- Top of a small diaphragm air pump in a hand-held pipette filler. It connects two hoses and holds down the rubber valve sheet.
- Datum: the flat top of the chamber plate below it, at the pump's axis.
- Valve sheet, of silicone, level with the datum once clamped, in a seat 19.1 mm across and 0.8 mm deep. Its flaps are 3.4 mm wide, centred 4 mm to either side, and both hinged 3 mm toward the same edge.
  - Inlet flap, at +4 mm: seals upward against this part.
  - Outlet flap, at -4 mm: opens upward and needs 1 mm. Open, it must not block the way out.
  - Lands round both flaps, about 72 mm² in all: 1 mm thick, so they stand 0.2 mm above the datum until this part squeezes them level.
- Two silicone hoses, 4 mm outside and 2.5 mm inside, leave upward and must hold without clips.
- Four 2.2 mm screws with 4.2 mm heads, on a 16.6 mm square, clamp the pump together.
- Air at about 30 kPa above or below atmosphere.
- Room: the grip is 29 mm wide inside.
- 20,000 a year.

Both hoses push onto barbs moulded with the plate, which saves fittings and joints. The barbs' necks are 3 mm thick round a 1.4 mm duct, a wall of only 0.8 mm, so the part is moulded in acetal, which is tough. Crests of 3.25 mm stretch the 2.5 mm hose and hold it.

The plate is 2.6 mm thick. Pressure over the whole 19.1 mm seat would lift it with 0.03 x 287 = 8.6 N. The lands of the valve sheet push harder: squeezed by a fifth, silicone of about 50 Shore A presses back with 0.5 to 1 MPa, so 72 mm² give 36 to 72 N. Four screws in ears at the corners share the sum, at most 81 N, or about 20 N each. Taken as a beam 21.8 mm wide between screws 16.6 mm apart, the plate then bows by about 0.05 mm, which leaves most of the 0.2 mm squeeze.

The inlet barb stands right over its flap. Its duct opens to 2 mm at the underside, and the 3.4 mm flap overlaps that by 0.7 mm all round.

Over the outlet flap a pocket 1 mm deep lets it rise. Here the duct is set 2.3 mm toward the centre from the flap's middle. It meets the pocket beside the flap, so an open flap does not close it. The barbs are then 5.7 mm apart, which leaves just over 1 mm between the stretched hoses.

The part in FreeCAD (millimetres):

```python
"""Pump cover."""

import math
import FreeCAD as App
import Part
from FreeCAD import Vector

DRAFT = 0.6
SLOPE = math.tan(math.radians(DRAFT))
CLEAR = 2.4
BARB_L = 5
BARB_D = 3
BARB_CREST = 3.25
DUCT_D = 1.4
STUB_D = 3.6
HEAD_W = 22
HEAD_SCREWS = 16.6
TOP_T = 2.6
FLAP_X = 4
FLAP_D = 3.4
FLAP_L = 3
FLAP_GAP = 1
FLAP_LIFT = 1
SEAT_D = 2
PUMP_PORTS = (FLAP_X, -1.7)  # suction, pressure


def post(d, top, length):
    """A round boss or core pin, d across at z = top, with draft to its root."""
    root = d / 2 + abs(length) * SLOPE
    if length > 0:
        return Part.makeCone(root, d / 2, length, Vector(0, 0, top - length))
    return Part.makeCone(d / 2, root, -length, Vector(0, 0, top))


def barb(stub, d=STUB_D):
    """A hose barb on a stub, along z."""
    neck = BARB_D / 2
    crest = BARB_CREST / 2
    return Part.makeCylinder(d / 2, stub).multiFuse([
        Part.makeCylinder(neck, 2.5, Vector(0, 0, stub)),
        Part.makeCone(neck, crest, 0.3, Vector(0, 0, stub + 2.5)),
        Part.makeCone(crest, neck, BARB_L - 2.8, Vector(0, 0, stub + 2.8)),
    ]).removeSplitter()


def head_screws(shape):
    """Copies of a shape at the four head screws, with their seams toward the centre."""
    reach = HEAD_SCREWS / math.sqrt(2)
    arm = shape.translated(Vector(-reach, 0, 0))
    return [arm.rotated(Vector(0, 0, 0), Vector(0, 0, 1), a) for a in (45, 135, 225, 315)]


def head_plate(thick):
    """A round plate with four screw ears."""
    # the plate's seam lies inside an ear, so the rim stays whole between the ears
    plate = post(HEAD_W - 0.2, thick, thick).rotated(Vector(0, 0, 0), Vector(0, 0, 1), 45)
    ears = head_screws(post(HEAD_W - HEAD_SCREWS - 0.2, thick, thick))
    holes = head_screws(post(CLEAR, 0, -thick))
    return plate.multiFuse(ears).removeSplitter().cut(holes)


def flap(grow):
    """A valve flap's outline about its seat, hinged toward -y."""
    r = FLAP_D / 2 + grow
    arc = Part.Arc(Vector(r, 0, 0), Vector(0, r, 0), Vector(-r, 0, 0)).toShape()
    sides = Part.makePolygon([
        Vector(-r, 0, 0),
        Vector(-r, -FLAP_L, 0),
        Vector(r, -FLAP_L, 0),
        Vector(r, 0, 0),
    ])
    return Part.Face(Part.Wire([arc] + sides.Edges))


cover = head_plate(TOP_T)
cover = cover.multiFuse([barb(TOP_T).translated(Vector(x, 0, 0)) for x in PUMP_PORTS]).removeSplitter()
for x in PUMP_PORTS:
    cover = cover.cut(Part.makeCylinder(DUCT_D / 2, TOP_T + BARB_L, Vector(x, 0, 0)))
cover = cover.cut(Part.makeCylinder(SEAT_D / 2, FLAP_LIFT, Vector(FLAP_X, 0, 0)))
outlet = flap(FLAP_GAP).translated(Vector(-FLAP_X, 0, 0))
cover = cover.cut(outlet.extrude(Vector(0, 0, FLAP_LIFT)))  # the outlet flap opens upward

result = cover.removeSplitter()
Part.show(result)
```
